The foremost bulkhead of a drone's pod carries the removable nose and several electrical units. 60 a year. Positions are sideways/up from the pod's axis, in mm.

- Pod inside: 245.6 wide, from -124.3 to +125.8, with full corners. The bulkhead is glued into the upper half. The half below the axis is only a cover, and comes off.
- Nose: about 6.5 kg, centred 240 mm ahead; 3 g in flight, 10 g along the pod at launch. It has shouldered M4 studs at ±84/+84 with 5 mm shanks and 8 mm heads, and M4 threads at ±84/-84. It can be lifted 8 mm while fitting.
- Angles to the longerons: M4 screws at ±98.1/±8.
- Units on M3 screws: ±81/0, ±40/+56, ±93/-46, ±7/-46.
- The rectifier, 76 x 48 mm, centred at -50/-46, sheds about 40 W into the bulkhead.
- A connector with an M16 x 1 thread screws into the plate at 0/+104.
- The battery, on the screws at ±81/0, stands 6 mm off the plate on phenolic rails, away from the heat. Its leads pass through the plate at +40/+13 and +66/+40, and two 4 mm air hoses at +56/+58.

At 3 g the nose pulls with 6.5 x 29.4 x 0.24 = 46 N m. Over the 168 mm between studs and screws that is about 140 N at each of the four points. At launch the nose presses back with 6.5 x 98 = 640 N, or about 160 N at each. Its weight still tips it down at 1 g, which adds a third of the 140 N at the lower points: about 205 N each. They lie 76 mm below the angles' screws, and the plate beside the middle window is about 48 mm wide there, less the screw's hole: 6 x 205 x 76 / (48 x 4²) = 122 MPa. Aluminium 6061-T6 yields at about 240 MPa, twice as much, so the plate bears it. The rectifier's heat matters more, so the frame is aluminium, 4 mm thick. That also gives the M3 screws enough thread without nuts.

Everything lies in one plane, so the blank is cut by laser and only the threads are made afterwards, in a jig.

The studs enter 8.8 mm holes and drop 8 mm into 5.1 mm slots. The nose then hangs by itself while its two lower screws go in.

Four windows save mass: one across the middle, one low down, and one at each upper side. None lies behind the rectifier, whose whole base stays on solid plate. The battery's leads and the air hoses pass through the middle window and an upper one, so these two must stay open.

The part in CadQuery (millimetres):

```python
"""Front frame."""

import math
import cadquery as cq

SIDES = (1, -1)
BOND = 0.15  # glue line
CLEAR = {3: 3.4, 4: 4.5, 5: 5.5, 6: 6.6}  # clearance holes
NOSE_Y = 680
POD_WALL = 2.2
POD_LEAN = 1.2
POD_HALF, POD_BOTTOM, POD_TOP, POD_FULL = 125, -126, 128, 2.6
BACK_Y, BACK_TOP = 715, 131  # the next station aft of the nose


def sin(a):
    return math.sin(math.radians(a))


def cos(a):
    return math.cos(math.radians(a))


def tan(a):
    return math.tan(math.radians(a))


def corners(x, y):
    return [(x, y), (-x, y), (-x, -y), (x, -y)]


PLUG_D = 16  # M16 x 1 keyed connector at each module joint
FRAME_T = 4
LONGERON_X, LONGERON_T = 122.1, 4
LONGERON_IN = LONGERON_X - LONGERON_T
NOSE_STUDS, NOSE_SCREWS, KEYHOLE_DROP = corners(84, 84)[:2], corners(84, 84)[2:], 8
KEYHOLE_SLOT_R, KEYHOLE_HEAD_R = 5.1 / 2, 4.4
CLEAT_SCREW = 20
CLEAT_PITCH = 16

# The frame sits inside the pod wall, sized 1 mm ahead of its front face
GAP = POD_WALL + BOND
TOP_SLOPE = (BACK_TOP - POD_TOP) / (BACK_Y - NOSE_Y)
HALF = POD_HALF - GAP
BOTTOM = POD_BOTTOM + GAP
TOP = POD_TOP - TOP_SLOPE - GAP * math.hypot(1, TOP_SLOPE)


def oval_point(angle):
    """The point of the outline at that angle from port. X is port and Y is up."""
    high = TOP if sin(angle) > 0 else -BOTTOM
    r = (abs(cos(angle)) ** POD_FULL + abs(sin(angle)) ** POD_FULL) ** (-1 / POD_FULL)
    z = high * r * sin(angle)
    return cq.Vector((HALF - tan(POD_LEAN) * abs(z)) * r * cos(angle), z, 0)


def oval():
    outline = cq.Workplane("XY")
    count = 9
    step = 90 / (count - 1)
    for a in (-45, 45, 135, 225):
        b = a + 90
        ends = [(oval_point(a + step / 100) - oval_point(a)) * 100,
                (oval_point(b) - oval_point(b - step / 100)) * 100]
        outline = outline.spline([oval_point(a + k * step) for k in range(count)], tangents=ends,
                                 parameters=list(range(count)), scale=False)
    return outline.close()


def window(width, z0, z1, radius=12, x=0):
    return (
        cq.Workplane("XY", origin=(x, (z0 + z1) / 2, 0))
        .rect(width, z1 - z0)
        .extrude(FRAME_T)
        .edges("|Z")
        .fillet(radius)
    )


def keyhole(x, z):
    """A slot up from the stud, with a round opening for its head."""
    r, head_z = KEYHOLE_SLOT_R, z + KEYHOLE_DROP
    neck_z = head_z - math.sqrt(KEYHOLE_HEAD_R**2 - r**2)
    return (
        cq.Workplane("XY")
        .moveTo(x - r, z)
        .threePointArc((x, z - r), (x + r, z))
        .lineTo(x + r, neck_z)
        .threePointArc((x, head_z + KEYHOLE_HEAD_R), (x - r, neck_z))
        .close()
        .extrude(FRAME_T)
    )


NOSE_PLUG = (0, 104)
CLEAT_HOLES = corners(LONGERON_IN - CLEAT_SCREW, CLEAT_PITCH / 2)
WALL_UNITS = {"Battery": ((0, 0), 162), "Video processor": ((0, 56), 80),
              "Engine controller": ((50, -46), 86), "Rectifier": ((-50, -46), 86)}  # centre and screw pitch
WALL_SCREWS = [(x + s * pitch / 2, z) for (x, z), pitch in WALL_UNITS.values() for s in SIDES]

frame = oval().extrude(FRAME_T)

openings = [window(140, -13, 18, 10), window(120, -110, -80, 14), *(window(48, 24, 68, 14, s * 72) for s in SIDES)]
for opening in openings + [keyhole(x, z) for x, z in NOSE_STUDS]:
    frame = frame.cut(opening)

for d, points in ((CLEAR[4], NOSE_SCREWS + CLEAT_HOLES), (3, WALL_SCREWS), (PLUG_D, [NOSE_PLUG])):
    frame = frame.cut(cq.Workplane("XY").pushPoints(points).circle(d / 2).extrude(FRAME_T))

result = frame
```
